Scissor lift arms end in rollers that travel 454 mm along flat steel tracks, 60 mm wide, each time the lift moves. Two of the four rollers stand on solid tracks, with their axis 36 mm above the track. The other two run under the table, with their axis 36 mm below the track; there it is a tube of 60 x 25 x 4 mm with 4 mm corner radii, and lies 7 mm further out than the roller. Each roller turns on a 35 mm pin in a plain bush of 35 x 39 x 50 mm, beside a 50 mm thrust washer. On the other side a 44 mm cap, 10 mm thick, starts about 51 mm from that washer. With the lift raised and its load off centre, one roller carries up to 13 kN. Motion is slow, and the tracks are open to dust. The yearly quantity is 120.

The tread should use the whole track, while the bush and the cap must fit into the same width. The roller is therefore 72 mm in diameter and 60 mm wide, with a recess of 56 mm, 10 mm deep, in its outer face. The cap lies in that recess, over the end of the 50 mm bush. It ends 51 + 10 = 61 mm from the washer, so it misses the roller's width by about 1 mm, and the head of its screw adds 5.5 mm. Both still clear the nearest piece, a limit switch 9 mm off the roller's face. To fit, the cap must be 9 mm thick; it then ends at 51 + 9 = 60 mm.

It is turned and bored from C45 bar. This steel can be induction hardened on the tread, which rolls over dirt on an open track. Tread and bore are then ground.

At 13 kN on 56 mm of flat tread, the contact pressure on a lower track is about 490 MPa. Under the table, the tube's flat starts 7 + 4 = 11 mm from the roller's inner face and the tread ends at 58 mm, so only 47 mm bear, at about 530 MPa. The pressure is higher near the tube's sides, as its 4 mm wall gives between them; this sum does not cover that. The tube should become a solid bar of 60 x 25 mm, which does not give in this way. The bush sees 13,000 / (35 x 50) = 7.4 MPa.

The tread's edges are bevelled by 2 mm, so they do not cut into the track if an arm leans a little. The bush seat has a small lead-in at both mouths for pressing.

The model, in OpenSCAD:

```openscad
// Roller.

$fn = 96;

BUSH_D = 39;
LONG_BUSH = 50;
ROLLER_D = 72;
ROLLER_W = 60;
ROLLER_RECESS = 56;
edge = 2;

// Revolves (diameter, z) points about Z.
module turned(profile) {
    rotate_extrude()
        polygon([for (p = profile) [p[0] / 2, p[1]]]);
}

ROLLER_PROFILE = [
    [ROLLER_D - 2 * edge, 0],
    [ROLLER_D, edge],
    [ROLLER_D, ROLLER_W - edge],
    [ROLLER_D - 2 * edge, ROLLER_W]
];
ROLLER_BORE = [
    [ROLLER_RECESS + 2, ROLLER_W],
    [ROLLER_RECESS, ROLLER_W - 1],
    [ROLLER_RECESS, LONG_BUSH + 1],
    [ROLLER_RECESS - 2, LONG_BUSH],
    [BUSH_D + 1, LONG_BUSH],
    [BUSH_D, LONG_BUSH - 0.5],
    [BUSH_D, 0.5],
    [BUSH_D + 1, 0]
];

turned(concat(ROLLER_PROFILE, ROLLER_BORE));
```
